- Needed: 50 a year, one per robot.
- Closes the front half of a humanoid's lower torso and lets cooling air in.
- Datum: waist axis, heights from the pelvis top; x is toward the robot's left.
- Frame: flat sheet 87 mm forward, M3 threads at x = ±72, 40 and 215 high.
- Battery: slides out to the robot's right. It is 78 mm wide, centred 44 mm forward, from 118 to 238 high, its outer face at x = -104. A screwed tab 16 mm wide hangs 9 mm below it.
- Data socket on the right side, 24 mm forward and 100 high: it clips into an 18 x 10 mm opening and gets plugged and unplugged.
- The chest shell begins at 244 high; the rear shell meets this one at the axis.
- Loads: knocks and plug forces only.

Only knocks and a plug load this shell, so a 2 mm wall of sintered PA12 will do for all but the right side, and at this volume printing needs no tool. It is open at top and bottom.

Four M3 screws hold it, each in a 10 mm post that stands on the frame's sheet. The heads are sunk, with 3 mm of nylon under them.

The battery opening begins 1 mm ahead of the pack and 1.5 mm below it, and runs out through the top and rear edges. A smaller notch below it gives access to the tab and its screw, so the battery changes with the cover on. The skin lies 106 mm out, and the pack ends 2 mm inside it, except at its front edge: there the skin has curved in to 102 mm, and the pack stands 2 mm proud.

Round the socket lies a flat 28 x 18 mm pad, 4 mm thick, because a plug works the edge of its opening. On the other side six slots of 40 x 3.5 mm let in air, about 8 cm² in all.

The right side is held only at the front, and below the battery opening it is 113 mm high. The corner is free, so the 27 mm of front wall between it and the post bend too. With nylon at 1700 MPa and a 2 mm wall, a 10 N pull on the plug, 72 mm behind the front wall, would move the socket by 10 x (72³ / 3 + 72² x 27) / (1700 x 75) = 21 mm. So the wall grows inward to 4 mm there, from the rear edge round to the lower front post, but not behind the socket's pad, where the socket still clips into 4 mm; at twice the thickness an eighth is left, about 2.6 mm.

A closed battery opening would leave strips of only 4 x 2 mm along the top and rear edges, 80 and 123 mm long. Half a newton would bend the corner where they meet by over 10 mm, and a pack that catches them would tear them off. So the opening runs out through both edges, which leaves gaps of 6 mm above the pack and 5 mm behind it.

The model, in CadQuery:

```python
"""Front belly cover."""

import math
import cadquery as cq

CLEAR = {2: 2.4, 2.5: 2.9, 3: 3.4, 4: 4.5, 5: 5.5, 6: 6.6}
WALL = 2  # printed covers
SIDE_WALL = 4  # the right side under the battery, which is held only at the front
FAR = 400  # a cut that goes right through
FRAME_X = 84
FRAME_Y = 84
FRAME_SHEET = 3
SHELF_Z, PACK = 118, (182, 78, 120)  # top of the lower shelf; pack: long, wide, high
PACK_Y = 44
PACK_TAB = (16, 9, 3)  # wide, deep, thick
BELLY_TOP = 244
# rows: up, right to left, front to back
BELLY_ROWS = [(3, -104, 104, -96, 96, 7), (60, -105, 105, -97, 97, 8), (160, -106, 106, -98, 98, 8), (BELLY_TOP - 0.5, -106, 106, -98, 98, 8)]
BELLY_SCREWS = [(x, z) for x in (-72, 72) for z in (40, 215)]
SIDE_PLUG_Z = 126
COVER_GRIP = 3
SPANS = 20


def section(z, x0, x1, y0, n, mid):
    """The front half of the outline at height z: x0 to x1 wide at y = mid, forward to y0. n: 2 an ellipse, 3 full, 6 nearly square."""
    x, half, deep = (x0 + x1) / 2, (x1 - x0) / 2, y0 - mid
    turns = [k * math.pi / 400 for k in range(401)]
    rise = [abs(math.sin(t)) ** (2 / n) if 0 < k < 400 else 0 for k, t in enumerate(turns)]
    fine = [cq.Vector(x + half * math.copysign(abs(math.cos(t)) ** (2 / n), math.cos(t)), mid + deep * r, z) for t, r in zip(turns, rise)]
    run = [0]
    for a, b in zip(fine, fine[1:]):
        run.append(run[-1] + (b - a).Length)
    points = [fine[0]]
    for k in range(1, SPANS):
        s = run[-1] * k / SPANS
        i = max(j for j, length in enumerate(run) if length <= s)
        points.append(fine[i] + (fine[i + 1] - fine[i]).multiply((s - run[i]) / (run[i + 1] - run[i])))
    points.append(fine[-1])
    ways = [cq.Vector(0, way * run[-1] / SPANS, 0) for way in (-1, 1)]
    curve = cq.Edge.makeSpline(points, tangents=ways, parameters=list(range(SPANS + 1)), scale=False)
    return cq.Wire.assembleEdges([curve, cq.Edge.makeLine(cq.Vector(x0, mid, z), cq.Vector(x1, mid, z))])


def even(rows, count=20):
    """Rows at even steps, on curves that pass through the given ones and never overshoot them."""
    steps = [math.hypot(b[0] - a[0], max(abs(v - u) for u, v in zip(a[1:5], b[1:5]))) for a, b in zip(rows, rows[1:])]
    rates = [[(v - u) / h for u, v in zip(a, b)] for a, b, h in zip(rows, rows[1:], steps)]
    slopes = [rates[0], *([2 * p * q / (p + q) if p * q > 0 else 0 for p, q in zip(a, b)] for a, b in zip(rates, rates[1:])), rates[-1]]
    out = []
    for i in range(count):
        s, k = i * sum(steps) / (count - 1), 0
        while k < len(steps) - 1 and s > steps[k]:
            s, k = s - steps[k], k + 1
        t, h = s / steps[k], steps[k]
        out.append([(1 + 2 * t) * (1 - t) ** 2 * a + t * (1 - t) ** 2 * h * p + t * t * (3 - 2 * t) * b + t * t * (t - 1) * h * q
                    for a, b, p, q in zip(rows[k], rows[k + 1], slopes[k], slopes[k + 1])])
    return out


def body(rows, wall=0):
    """A smooth solid up through the front half of the rows. With wall: the room inside it, which runs past the open ends."""
    if wall:
        near = [(rows[max(k - 1, 0)], rows[min(k + 1, len(rows) - 1)]) for k in range(len(rows))]
        rows = [(r[0], *(r[i] + wall * math.hypot(1, (b[i] - a[i]) / (b[0] - a[0])) * (1 if i % 2 else -1) for i in range(1, 5)), r[5])
                for r, (a, b) in zip(rows, near)]
        rows[0] = (rows[0][0] - 1, *rows[0][1:])
        rows[-1] = (rows[-1][0] + 1, *rows[-1][1:])
    mid = 1 if wall else 0
    return cq.Workplane(obj=cq.Solid.makeLoft([section(*r[:4], r[5], mid) for r in even(rows)]))


def rounds(points, d, z0, z1):
    """Cylinders that run forward from the frame's front sheet, from z0 to z1 over it."""
    return (
        cq.Workplane("XZ", origin=(0, -FRAME_Y - FRAME_SHEET - z0, 0))
        .pushPoints(points)
        .circle(d / 2)
        .extrude(z1 - z0)
    )


def side_block(x0, x1, size, centre, radius):
    """A block from x0 to x1 with rounded edges; size and centre in y and z."""
    return (
        cq.Workplane("YZ", origin=(x0, *centre))
        .rect(*size)
        .extrude(x1 - x0)
        .edges("|X")
        .fillet(radius)
    )


def side_lining():
    """What the room inside leaves standing under the battery, from the rear edge round to the lower front post."""
    post = BELLY_SCREWS[0][0]
    bottom = BELLY_ROWS[0][0] - 0.5
    return (
        cq.Workplane("XY", origin=(-FAR, -FAR, bottom))
        .box(post + FAR, FAR + 0.5, SHELF_Z - bottom, centered=False)
        .cut(body(BELLY_ROWS, SIDE_WALL))
    )


def belly_cover():
    m = 3
    # sunk screw bosses stand on the frame, and the lining where the wall is thicker
    room = body(BELLY_ROWS, WALL).cut(rounds(BELLY_SCREWS, 3 * m + 1, 0, 80)).cut(side_lining())
    cover = (
        body(BELLY_ROWS)
        .cut(room)
        .cut(rounds(BELLY_SCREWS, CLEAR[m], 0, COVER_GRIP))
        .cut(rounds(BELLY_SCREWS, 2 * m + 0.6, COVER_GRIP, 80))
    )
    front, low, rear, high = -PACK_Y - PACK[1] / 2 - 1, SHELF_Z - 1.5, 20, BELLY_TOP + 20  # the battery opening runs out at the top and rear
    cover = cover.cut(side_block(-FAR, -FRAME_X + 4, (rear - front, high - low), ((front + rear) / 2, (low + high) / 2), 3))
    cover = cover.cut(side_block(-FAR, -FRAME_X, (PACK_TAB[0] + 2, 2 * PACK_TAB[1] + 2), (-PACK_Y, SHELF_Z), 2))
    for z in range(44, 92, 8):  # air inlets
        cover = cover.cut(side_block(95, FAR, (40, 3.5), (-42, z), 1.5))
    return cover


plug_x = -BELLY_ROWS[2][2] - 1
plug = (-24, SIDE_PLUG_Z - 26)

result = (
    belly_cover()
    .union(side_block(plug_x, plug_x + 4, (18, 28), plug, 4))
    .cut(side_block(plug_x + 4, plug_x + 8, (18, 28), plug, 4))  # the socket clips in behind the pad
    .cut(side_block(plug_x, plug_x + 8, (10, 18), plug, 2))
)
```
